At each front corner of a machine's deck, this part bridges from a lengthwise arm to the side rail, both of 40 mm square tube with their tops level under a 2 mm deck sheet; the arm butts against its rear face, and from the arm's inner side to the rail's face is 167 mm. Measured from the inboard end, a mast stand bears on it at 37 mm with up to 1 kN, and at 106 mm an upright M10 pivot bolt in a 16 mm sleeve passes through, 4 mm behind the middle, to hold a swivelling clamp. It works outdoors, and 200 are made a year.

The neighbours are 40 mm square tube with level tops, so this is 40 mm square tube too, with 2 mm walls in S235, sawn square to 167 mm and welded in.

Even if the arm gave no support, the stand's 1 kN would act 130 mm from the side rail. That makes 130 N m / 3.47 cm³ = 37 MPa, so a thicker wall would only add weight. At the bolt hole the section is weaker, but the moment there is down to 69 N m.

A 16.2 mm hole goes through top and bottom for the pivot's sleeve. The sleeve is welded in and takes the bolt's clamping force; 2 mm walls alone would cave in when the M10 nut is tightened.

The part in FreeCAD (millimetres):

```python
"""Front tie: z runs along it from its inboard end, x to the machine's front; its top and bottom face along y."""

import FreeCAD as App
import Part
from FreeCAD import Vector

LEFT = Vector(0, 1, 0)
RAIL = 40
RAIL_Y = 335
DECK_FRONT = 390
ARM_Y = 168
CLAMP_X = 366
CLAMP_Y = 254


def rounded_bar(w, h, r, length):
    bar = Part.makeBox(w, h, length, Vector(-w / 2, -h / 2, 0))
    return bar.makeFillet(r, [e for e in bar.Edges if e.BoundBox.ZLength > length / 2])


def box_tube(w, h, wall, length):
    outer = rounded_bar(w, h, 2 * wall, length)
    inner = rounded_bar(w - 2 * wall, h - 2 * wall, wall, length)
    return outer.cut(inner)


p = box_tube(RAIL, RAIL, 2, RAIL_Y - ARM_Y)
start = Vector(CLAMP_X - DECK_FRONT + RAIL / 2, -RAIL / 2, CLAMP_Y - ARM_Y + RAIL / 2)
p = p.cut(Part.makeCylinder(16.2 / 2, RAIL, start, LEFT))  # for the sleeve of the clamp's pivot

result = p
Part.show(result)
```
